The chair of a one-wheel carrier rests at the front on a cross rod, which bolted arms hold up from the body. This part links chair, footrest and rod on one side. Datum: rod axis, middle of the arms; X rearward, Y up, Z outward; mm.
- Rod: 16 diameter, right through.
- Two arms, 25 over their outer faces, with heads of radius 12 round the rod. They leave downward and to the rear, and must enter from below with the rod out.
- Chair's side plate at Z -23.5 and footrest's cheek at Z 23.5, each with a 16.3 hole for the rod and 5.5 holes at (15, -13) and (15, 8).
- A small front plate closes off the arms: 5.5 holes at Y -10, Z ±18.3.
- Load through the cheek: 500 N down, 131 in front of the rod, when the rider stands on the footrest of the parked carrier.
- Outdoors. 40 a year.

The arms sit exactly where a solid block would go, so the block straddles them. It is milled from 6061-T6, 40 × 39 × 47 mm; the 47 mm fills the space between side plate and cheek, and both are pulled flat against it.

A 26 mm slot, open below, in front and behind, lets the arms in with 0.5 mm on each side. Its roof is 6 mm thick and clears their heads by 1 mm. The chair therefore rests on the rod, through a 16.3 mm hole, and never on the arms.

Either side of the slot 10.5 mm of metal remains, enough for M5 threads right through. The footrest's load turns about the rod with 500 N × 131 mm = 66 N m. The two screws, 20 and 17 mm from the rod, take about 1.8 kN each, which M5 carries.

Two more M5 threads, 8 mm deep, hold the front plate. The block is powder coated after tapping in a jig, with all its threads plugged against the powder.

CAD program (OpenSCAD, mm):

```openscad
// Rod block. Straddles a pair of front arms, between the chair's side plate and the footrest's cheek.
//
// The rod's axis lies at X -165, Y 270 here; Z is 0 in the middle of the arms.

$fn = 96;

FRONT_ROD = [-165, 270];
ROD_HOLE = 16.3;
ROD_BLOCK_X = [-183, -143];
ROD_BLOCK_Y = [250, 289];
ROD_BLOCK_W = 47;
ROD_BLOCK_SLOT = 26;
ROD_BLOCK_ROOF = 6;
ROD_BLOCK_SCREWS = [[-150, 257], [-150, 278]];
KEEPER_SCREW_Y = 260;
KEEPER_SCREW_Z = 18.3;
KEEPER_SCREW_DEPTH = 8;
SCREW = 5;
PITCH = 0.8;
CORE = 4.2;
eps = 0.01;

// under a blind thread the core hole runs on for three pitches
module blind_thread(depth) {
    translate([0, 0, -eps]) {
        cylinder(d = SCREW, h = depth + eps);
        cylinder(d = CORE, h = depth + 3 * PITCH + eps);
    }
}

module through_hole(at, d) {
    translate(at)
        cylinder(d = d, h = ROD_BLOCK_W + 2 * eps, center = true);
}

module block() {
    length = ROD_BLOCK_X[1] - ROD_BLOCK_X[0];
    height = ROD_BLOCK_Y[1] - ROD_BLOCK_Y[0];

    difference() {
        translate([ROD_BLOCK_X[0], ROD_BLOCK_Y[0], -ROD_BLOCK_W / 2])
            cube([length, height, ROD_BLOCK_W]);

        translate([ROD_BLOCK_X[0] - eps, ROD_BLOCK_Y[0] - eps, -ROD_BLOCK_SLOT / 2])
            cube([length + 2 * eps, height - ROD_BLOCK_ROOF + eps, ROD_BLOCK_SLOT]);

        through_hole(FRONT_ROD, ROD_HOLE);

        for (p = ROD_BLOCK_SCREWS)
            through_hole(p, SCREW);

        for (side = [1, -1])
            translate([ROD_BLOCK_X[0], KEEPER_SCREW_Y, side * KEEPER_SCREW_Z])
                rotate([0, 90, 0])
                    blind_thread(KEEPER_SCREW_DEPTH);
    }
}

block();
```
